An aluminium cooling plate closes a window in the floor of a mower's electronics housing, and the joint between them must keep out rain and a hose to IP66. Take the window's centre as the datum. The window is 44 x 26 mm with corner radii of 4 mm. Four round spacers on the plate, 7.6 mm in diameter, hold the two flat faces 1.6 mm apart; they stand 29 mm to each side, 17 mm behind and 18 mm ahead. The plate is screwed on from below, so the seal has to stay in place on it until then. The joint warms and cools with the electronics. 20,000 seals are needed a year.

The gap is fixed at 1.6 mm, so the sheet's thickness sets the squeeze: 2 mm gives 0.4 mm, or 20%. That seals without bowing the plate between its four screws. EPDM stands weather and warmth. Self-adhesive sheet keeps the ring on the plate during assembly, and a steel-rule die cuts it cheaply with no mould.

The inner edge follows the window, so none of the opening is lost. The ring is 4 mm wide all round, which makes it 52 x 34 mm outside.

The outer corners have a radius of 8 mm. Square ones would lie about 3 mm from the centres of the spacers, whose radius is 3.8 mm, and would get caught between them and the housing's floor. Rounded, they clear the spacers by about 2 mm.

The part in FreeCAD (millimetres):

```python
"""Sink gasket, lying on the plate at z = 0. The window's centre is at x = 0, y = -323; ahead is -y."""

import FreeCAD as App
import Part
from FreeCAD import Vector

GASKET_SHEET = 2
GASKET_W = 4
SINK_WINDOW = (-22, 22, -336, -310, 4)


def prism(window, z0, z1):
    """An outline at z0, extruded to z1."""
    x0, x1, y0, y1, r = window
    box = Part.makeBox(x1 - x0, y1 - y0, z1 - z0, Vector(x0, y0, z0))
    uprights = [e for e in box.Edges if e.BoundBox.ZLength > (z1 - z0) / 2]
    return box.makeFillet(r, uprights)


def round_window(window):
    x0, x1, y0, y1, r = window
    return (x0 - GASKET_W, x1 + GASKET_W, y0 - GASKET_W, y1 + GASKET_W, r + GASKET_W)


window = SINK_WINDOW

gasket = prism(round_window(window), 0, GASKET_SHEET)
gasket = gasket.cut(prism(window, 0, GASKET_SHEET))

result = gasket
Part.show(result)
```
